Each bearing in the forked pivots of a robot arm needs a closed end that keeps dust out and sets the bearing's preload, 1,200 a year in all. Taking the ear's machined face, Ø114, as datum: its bore is Ø62, six M5 threads stand on a 96 mm circle, the taper bearing's outer ring ends 8.75 mm down with a 1 mm pack of 50 × 62 shims on it, and the pin inside ends 9.5 mm down. The ring pushes outward with up to 4 kN, and old grease must have a way out while new grease is pumped in.

The cap must press on the outer ring and on nothing else. A spigot 7.75 mm long reaches the shims, and it is hollowed to Ø52, so pin and rollers stay free and grease has room. At Ø61.96 it centres itself in the bore.

I turn it from 6061 bar in two chuckings: it is light, and the 4 kN makes only 0.7 kN for each screw. The flange is Ø112, just inside the ear's edge, and 8 mm thick, with countersunk holes.

The hollow runs 2 mm into the flange and leaves a 6 mm web. A tapped M6 hole in its middle takes a vent screw; with that out, new grease pushes the old through the rollers and out.

CAD program (CadQuery, mm):

```python
"""Fork cap."""

import cadquery as cq

CAP_CLEAR = 5.5
SINK = 2.24  # head of an ISO 10642 screw, in diameters
SLIP = 0.04
BREAK = 0.5  # edges of turned pieces

PIVOT_BEARING_OD, PIVOT_BEARING_WIDTH = 62, 17.25  # 30206
CAP_THICK = 8
CAP_SCREW = 5
CAP_SCREWS = 6
CAP_HOLLOW = 10
VENT_SCREW = 6  # in the middle of each blind cap; with it out, new grease drives the old through the rollers
FORK_CAP_D = 112
FORK_CIRCLE = 96
SPACER_LENGTH = 18
SHIM = 1
FORK_FACE = 44


def blind_cap(d, seat, spigot):
    """A blind cap whose spigot bears on the outer ring's shims; its mounting face is z = 0."""
    r, hollow = (seat - SLIP) / 2, (seat - CAP_HOLLOW) / 2
    flange = (
        cq.Workplane("XY")
        .circle(d / 2)
        .extrude(CAP_THICK)
        .faces(">Z").edges().chamfer(1.5)
        .faces("<Z").edges().chamfer(BREAK)
    )
    return (
        flange
        .union(cq.Workplane("XY").circle(r).extrude(-spigot))
        .cut(cq.Workplane("XY", origin=(0, 0, -spigot)).circle(hollow).extrude(spigot + 2))
        .faces("<Z").edges().chamfer(BREAK)
    )


result = (
    blind_cap(FORK_CAP_D, PIVOT_BEARING_OD, FORK_FACE - SPACER_LENGTH - PIVOT_BEARING_WIDTH - SHIM)
    .faces(">Z").workplane(origin=(0, 0, 0))
    .polarArray(FORK_CIRCLE / 2, 30, 360, CAP_SCREWS)
    .cskHole(CAP_CLEAR, SINK * CAP_SCREW, 90)
    .faces(">Z").workplane(origin=(0, 0, 0))
    .hole(VENT_SCREW)
)
```
